Design the pull-out pin that couples trailers to a tow tractor, 120 a year. It drops through four horizontal jaws, each 15 mm thick with a 26 mm hole, spaced 56 mm apart; from the top face of the uppermost jaw to the underside of the lowest is 183 mm. Trailer eyes made for 25 mm pins sit in any of the three gaps and pull with up to 4500 N. A spring clip of 4 mm wire must secure the pin below the lowest jaw. The driver lifts it out by hand, often gloved and in rain, past a body edge that stands 22 mm from the pin's axis and starts 34 mm above the top jaw.

The eye sets the diameter at 25 mm. Between two jaws 56 mm apart, 4500 N bends the pin with 4500 × 56 / 4 = 63 N m, or 41 MPa. Mild steel would stand that, but eyes rub and snatch at the pin, so I turn it from 42CrMo4 and coat it with zinc against rain.

The shank is 200 mm long. Its 4.5 mm cross hole lies 191 mm below the shoulder, which puts the clip just clear of the lowest jaw. A 40 mm shoulder rests on the 26 mm hole and still passes the body edge, 22 mm from the axis, when the pin is lifted.

Above it, a 22 mm waist between the shoulder and a 34 mm knob gives gloved fingers something to pull on. Chamfers of 2 mm lead the tip through four holes in a row. A centre hole in the tip supports the long shank on the lathe.

The model, in CadQuery:

```python
"""Hitch pin."""

from math import radians, tan
import cadquery as cq

CENTRE_DEPTH = 3.5
HITCH_PIN = [(25, -200, 0), (40, 0, 12), (22, 12, 48), (34, 48, 64)]
CLIP_Z = -191
CLIP_WIRE = 4
EDGE = 2

(shank_d, bottom, shank_top), (collar_d, _, collar_top), (neck_d, _, neck_top), (head_d, _, top) = HITCH_PIN

# Half section to revolve about z, with a centre hole in the lower end
result = (
    cq.Workplane("XZ")
    .moveTo(0, bottom + CENTRE_DEPTH)
    .lineTo(CENTRE_DEPTH * tan(radians(30)), bottom)
    .lineTo(shank_d / 2 - EDGE, bottom)
    .lineTo(shank_d / 2, bottom + EDGE)
    .lineTo(shank_d / 2, shank_top)
    .lineTo(collar_d / 2 - EDGE, shank_top)
    .lineTo(collar_d / 2, shank_top + EDGE)
    .lineTo(collar_d / 2, collar_top - EDGE)
    .lineTo(collar_d / 2 - EDGE, collar_top)
    .lineTo(neck_d / 2, collar_top)
    .lineTo(neck_d / 2, neck_top)
    .lineTo(head_d / 2, neck_top)
    .lineTo(head_d / 2, top - EDGE)
    .lineTo(head_d / 2 - EDGE, top)
    .lineTo(0, top)
    .close()
    .revolve(360, (0, 0, 0), (0, 1, 0))
)

# Cross hole for the clip
clip_hole = (
    cq.Workplane("XZ")
    .center(0, CLIP_Z)
    .circle((CLIP_WIRE + 0.5) / 2)
    .extrude(shank_d, both=True)
)
result = result.cut(clip_hole)
```
